- Left half of a toy blaster that a robot's fist holds for good; its tip lights up. Datum: the barrel's axis and its muzzle face.
- The right half meets it on the middle plane; 2 x 6 mm screws come from the right.
- A clear tip plugs into the muzzle. Its collar, 10.2 mm across, lies 2.0 to 3.4 mm behind the face, with an 8.5 mm neck ahead of it.
- A 3 mm LED behind the tip has a flange of 3.8 x 1 mm; it faces forward.
- The fist closes round a grip: an opening 8.2 mm wide, from 43.9 to 53.1 mm behind the muzzle. Inside, a rib round this opening has its underside 12.9 mm below the axis; under it the fist is hollow. The fist's rounded top lies at least 7 mm below the axis, and a ring of the forearm, 61 mm behind the muzzle, 5.6 mm below it.
- Two 0.9 mm wires come up through the fist.
- Children lift the whole toy, 5 N, by it.
- 60,000 a year.

Everything inside has to be held by closing two halves, so this half is mostly seats. I mould it in ABS, which takes falls and the tapping screws.

At the muzzle a half groove of 10.7 mm traps the tip's collar. The LED's flange sits 8 to 9 mm behind the face in a groove 1.1 mm wide, and its body in a 3.2 mm bore that centres it on the tip.

The grip is 9 mm long and 4 mm wide on this half. It ends in a flange that stands out to 5.4 mm and is 1.6 mm thick. This hooks under the fist's rib with 0.1 mm of play and carries the 5 N without a screw. Nothing holds it from below, though: with a plain grip the blaster would sink 0.6 mm before it rests on the forearm's ring, and rattle. So the grip's side face has two upright pointed ribs, 0.2 mm high, one at each end of the face, where solid wall backs them. I ask the right half's designer for the same two. Together they make the grip 8.4 mm wide in the 8.2 mm opening, so the fist crushes them by 0.1 mm a side as it closes, and holds the grip tight. A channel up its middle, 6 mm long and 2.4 mm deep, takes the wires.

Two screw posts, 30 and 60 mm behind the muzzle, end in 4 mm spigots that stand 1.2 mm over the parting and locate the right half. Rails, sights and cooling rings are drafted away from the parting, so the mould needs no slide.

The part in build123d (millimetres):

```python
"""Blaster left half."""

import math
from functools import cache, partial
from build123d import *

RIGHT, LEFT = -1, 1  # halves and limbs that part across x
SHUT_OFF = 3  # lean of an opening's edges, where the mould's cavity shuts on its core
SCREW = 2.3
SMALL_SCREW = 2
NEST, WELL_FLOOR = 1.2, 3.0
NEST_PLAY, NEST_SLOT = 0.15, 0.6  # a slotted nest is so much longer than wide
BLASTER_T = 23
GRIP_S = (30, 39)
MUZZLE_S = 83
BLASTER_BLOCKS = [(16, 31, -5, 5.5, 5.4), (28.5, 39.5, -5.2, 8.5, 7.6), (37, 61, -5, 6, 6)]  # s from, to, t from, to, half width
BLASTER_SCREWS = [(-23, 0.2), (-53, 0.5)]
BARREL = [(0, 58), (7.4, 58), (7.4, 60.5, 0.6), (5.8, 60.6), (5.6, 76), (6.5, 77), (6.5, MUZZLE_S - 0.1, 1), (0, MUZZLE_S)]  # radius, s
X, Y, Z = Vector(1, 0, 0), Vector(0, 1, 0), Vector(0, 0, 1)
add = partial(add, clean=False)


def sin(degrees):
    return math.sin(math.radians(degrees))


def cos(degrees):
    return math.cos(math.radians(degrees))


def tan(degrees):
    return math.tan(math.radians(degrees))


def spot(axis, u, v, level):
    """The point at that level along an axis; u and v are the two other coordinates, in the order x, y, z."""
    return Vector(level, u, v) if axis is X else Vector(u, level, v) if axis is Y else Vector(u, v, level)


def outline(axis, points, level, r=0.0, inset=0.0):
    """A closed outline through corners (u, v) or (u, v, radius), moved in by inset."""
    corners = [Vector(p[0], p[1]) for p in points]
    hand = math.copysign(1, sum(a.cross(b).Z for a, b in zip(corners, corners[1:] + corners[:1])))
    bends = []
    for k, corner in enumerate(corners):
        a, b = (corner - corners[k - 1]).normalized(), (corners[(k + 1) % len(corners)] - corner).normalized()
        turn, radius = math.atan2(a.cross(b).Z, a.dot(b)), points[k][2] if len(points[k]) > 2 else r
        corner += Z.cross(a + b) * (hand * inset / (1 + a.dot(b)))
        radius = radius and max(radius - inset * math.copysign(1, turn * hand), 0.15)
        leg, rise = radius * abs(math.tan(turn / 2)), radius / math.cos(turn / 2) - radius
        bends.append([spot(axis, p.X, p.Y, level)
            for p in ((corner - a * leg, corner + (b - a).normalized() * rise, corner + b * leg) if leg > 1e-6 else (corner,))])
    edges = []
    for before, bend in zip(bends[-1:] + bends, bends):
        edges += [Edge.make_line(before[-1], bend[0])] + ([Edge.make_three_point_arc(*bend)] if len(bend) > 1 else [])
    return edges


def prism(axis, points, start, end, draft=1.0, r=0.0, inset=0.0):
    """An outline drawn at start and extruded along an axis to end; it narrows by the draft."""
    near, far = outline(axis, points, start, r, inset), outline(axis, points, end, r, inset + abs(end - start) * tan(draft))
    if not draft:
        return Solid.extrude(Face(Wire(near)), axis * (end - start))
    sides = []
    for a, b in zip(near, far):
        if a.geom_type == GeomType.LINE:
            sides.append(Face(Wire.make_polygon([a @ 0, a @ 1, b @ 1, b @ 0])))
        elif abs(abs((b.arc_center - a.arc_center).dot(axis)) - (b.arc_center - a.arc_center).length) < 1e-11:
            way = (a @ 0 - a.arc_center).cross(a % 0)
            sides.append(Face.revolve(Edge.make_line(a @ 0, b @ 0), math.degrees(a.length / a.radius), Axis(a.arc_center, way)))
        else:
            sides.append(Face.make_surface_from_curves(a, b))
    return Solid(Shell([Face(Wire(near)), Face(Wire(far)), *sides]))


def rod(axis, at, d, start, end, draft=0.5):
    """A round boss or core pin, d across at start."""
    place, length = Plane(spot(axis, *at, start), z_dir=axis * math.copysign(1, end - start), x_dir=spot(axis, 3, 4, 0)), abs(end - start)
    return Solid.make_cone(d / 2, d / 2 - length * tan(draft), length, place) if draft else Solid.make_cylinder(d / 2, length, place)


def turned(axis, points, r=0.0, at=(0, 0), side=None, past=0):
    """A profile of (radius, along[, corner radius]) revolved about an axis; with side, the half that lies that way, and so many degrees past it."""
    out = axis.cross(side) * -cos(past) - side * sin(past) if side else spot(axis, 0.6, 0.8, 0)
    face = Plane(spot(axis, *at, 0), x_dir=out, z_dir=out.cross(axis)) * Face(Wire(outline(Z, points, 0, r)))
    return Solid.revolve(face, 180 + 2 * past if side else 360, Axis(spot(axis, *at, 0), axis))


def box(u0, u1, v0, v1):
    return [(u0, v0), (u1, v0), (u1, v1), (u0, v1)]


def cut(*tools):
    add(list(tools), mode=Mode.SUBTRACT)


def depth(solid, axis, at):
    """How far a solid reaches from the parting along an axis."""
    return max(abs(point.dot(axis)) for point, _ in solid.find_intersection_points(Axis(spot(axis, *at, 0), axis)))


def rib(axis, points, side, end=45.0, start=-0.4):
    """A rib that grows thicker from the parting toward the wall."""
    return prism(axis, points, side * start, side * end, -0.5)


def slot_outline(at, toward, wide, long):
    """The outline of a slot that points toward a place."""
    turn = math.degrees(math.atan2(toward[1] - at[1], toward[0] - at[0]))
    return [(at[0] + u * cos(turn) - v * sin(turn), at[1] + u * sin(turn) + v * cos(turn), wide / 2 - 0.1)
        for u, v in box(-long / 2, long / 2, -wide / 2, wide / 2)]


def pilot(axis, at, d, mouth, end):
    """The cored hole that a tapping screw cuts its thread in."""
    return rod(axis, at, round(0.8 * d, 1) + 0.05, mouth, end)


def bosses(axis, places, side, heads, room, d=SCREW, gap=0.0, datum=None):
    """Takes the screw bosses out of a shell's room: wells in the half that the heads go in, cored pilots in the other.
    With gap both stop short of the parting, and another part lies between them. Nests far from a datum are slots, which take up unlike shrinkage."""
    solids, holes = [], []
    for at in places:
        far = depth(room, axis, at)
        if side == heads:
            solids.append(rod(axis, at, 2 * d + 2.6, side * (gap or -0.4), side * (far + 8), -0.5))
            wide, levels = 2 * d + NEST_PLAY, (side * (gap - 0.8), side * (gap + NEST))
            slotted = datum and math.dist(at, datum) > 10 * d
            holes.append(prism(axis, slot_outline(at, datum, wide, wide + NEST_SLOT), *levels, 0.5) if slotted else rod(axis, at, wide, *levels))
        else:
            solids.append(rod(axis, at, 2 * d + 0.3 * (not gap) - 0.8 * tan(0.5), -side * 0.4, side * (gap + 1 if gap else far + 8), -0.5))
            solids += [rod(axis, at, 2 * d + 1.4, side * gap, side * (far + 8), -0.5)] * bool(gap)
            holes.append(pilot(axis, at, d, heads * (gap + NEST + 0.1), side * min(far - 0.6, 8 * d - gap - NEST)))
    cut(*solids)
    add(holes)


def wells(axis, places, heads, d=SCREW, gap=0.0, clearance=0.2):
    """The holes that take the screws' heads and shanks."""
    cut(*(rod(axis, at, d + clearance, heads * (gap + 0.5), heads * (gap + 5), 0) for at in places))
    cut(*(rod(axis, at, 2 * d + 0.2, heads * (gap + WELL_FLOOR), heads * 45, -0.5) for at in places))


def spigots(axis, places, heads, d=SCREW, gap=0.0):
    """The ends of the pilot bosses, which stand over the parting and locate the other shell."""
    end = heads * (gap + NEST)
    return [rod(axis, at, 2 * d, 0, end) - pilot(axis, at, d, end + heads * 0.1, -end) for at in places]


def along(points, side, past=0):
    """A profile of (radius, s) turned about the barrel's axis, the half on that side."""
    return turned(Y, [(r, -s, *rest) for r, s, *rest in points], side=X * side, past=past)


def grip(side, play=0.0):
    """The blaster's grip with the flange that the fist closes on, drawn with the barrel's axis at z = BLASTER_T."""
    back, front = -GRIP_S[0] + play, -GRIP_S[1] - play
    return [prism(X, box(front, back, 9, BLASTER_T), 0, side * (4 + play), SHUT_OFF),
        prism(X, box(front - 1.4, back + 1.4, 8.4 - play, 10 + play), 0, side * (5.4 + play), 1)]


TIP_COLLAR = (MUZZLE_S - 3.4, MUZZLE_S - 2)
GUN_LAMP_S = 74


@cache
def blaster_outside(side):
    """About the barrel's axis: s runs ahead, along -y, and t up, along z. The muzzle face lies at s = 83, not at the origin."""
    with BuildPart() as outside:
        for s0, s1, t0, t1, half in BLASTER_BLOCKS:
            part = prism(X, box(-s1, -s0, t0, t1), 0, side * half, 1.5, 1.4)
            add(part.chamfer(0.9, None, part.faces().sort_by(Axis.X)[::side][-1].edges()))
        add(along(BARREL, side))
        add([along([(0, s - 0.7), (6.4, s - 0.6, 0.4), (6.4, s + 0.6, 0.4), (0, s + 0.7)], side) for s in (64, 67.5, 71, 74.5)])  # cooling rings
        # Top rail and sights
        add(prism(X, [(-17, 4), (-17, 7, 0.5), (-30, 7.4), (-30.5, 10, 0.5), (-38, 10, 0.5), (-39.5, 8.2), (-58, 8.2, 0.5), (-61, 7), (-77, 7),
            (-78.5, 9, 0.4), (-81.5, 9, 0.4), (-82, 4)], 0, side * 1.9, 2))
        add([prism(X, box(-56, -41, t - 1.1, t + 1.1), side * 3, side * 7, 4, 1) for t in (3.3, -2.6)])  # side rails
        add([prism(X, box(-s - 0.7, -s + 0.7, 3, 6.4), 0, side * 4.4, 2) for s in (19, 22, 25, 28)])
        add(prism(X, box(-56.5, -41, 4, 7.1), 0, side * 4.4, 2, 0.5))
        add(prism(X, box(-36.5, -31.5, 5, 9.3), 0, side * 6, 2, 0.5))
        cut(prism(X, box(-34.8, -33.2, 8.65, 11), side * 3.2, side * 9, -2, 0.3))
        add(prism(X, box(-81.6, -77.8, 3, 7.2), 0, side * 4.2, 2, 0.5))  # pads beside the front sight
        add([g.moved(Pos(0, 0, -BLASTER_T)) for g in grip(side)])
        # Pointed ribs on the grip's side face, 0.2 high, which the fist crushes as it closes
        add([prism(Z, [(side * 3.9, -s - 0.3), (side * 4.2, -s), (side * 3.9, 0.3 - s)], -13.4, -4.8, 0) for s in (GRIP_S[0] + 0.8, GRIP_S[1] - 0.8)])
        if side == RIGHT:
            wells(X, BLASTER_SCREWS, RIGHT, SMALL_SCREW)
    return outside.part


@cache
def blaster_inside(side):
    with BuildPart() as inside:
        add([prism(X, box(-s1, -s0, t0, t1), -side, side * (half - 1.4), 1.5, 0.4, 1.3) for s0, s1, t0, t1, half in BLASTER_BLOCKS[1:2]])
        add([prism(X, box(-60, -17.4, -3.6, 4.2), -side, side * 4.1, 1.5, 0.4)])
        add(along([(0, 58), (4, 58), (4, GUN_LAMP_S - 1.4), (1.65, GUN_LAMP_S - 1.3), (1.65, GUN_LAMP_S - 0.05), (2.05, GUN_LAMP_S - 0.05),
            (2.05, GUN_LAMP_S + 1.05), (1.58, GUN_LAMP_S + 1.05), (1.58, GUN_LAMP_S + 2.4), (3.6, GUN_LAMP_S + 2.5),
                   (3.6, TIP_COLLAR[0] - 0.05), (5.35, TIP_COLLAR[0] - 0.05), (5.35, TIP_COLLAR[1] + 0.05), (4.3, TIP_COLLAR[1] + 0.05),
                   (4.3, MUZZLE_S + 1), (0, MUZZLE_S + 2)], side, 10))
        add(prism(X, box(-GRIP_S[1] + 1.5, -GRIP_S[0] - 1.5, 7 - BLASTER_T, 0), -side, side * 2.4, 1))
        bosses(X, BLASTER_SCREWS, side, RIGHT, inside.part, SMALL_SCREW)
        if side == RIGHT:
            cut(*(rib(X, box(y - 2.2, y + 2.2, t + way * 2.6, t + way * 6), side, 8) for y, t in BLASTER_SCREWS for way in (-1, 1)))
    return inside.part


def blaster_spigots():
    return spigots(X, BLASTER_SCREWS, RIGHT, SMALL_SCREW)


with BuildPart() as shell:
    add(blaster_outside(LEFT))
    cut(blaster_inside(LEFT))
    add(blaster_spigots())

result = shell.part
```
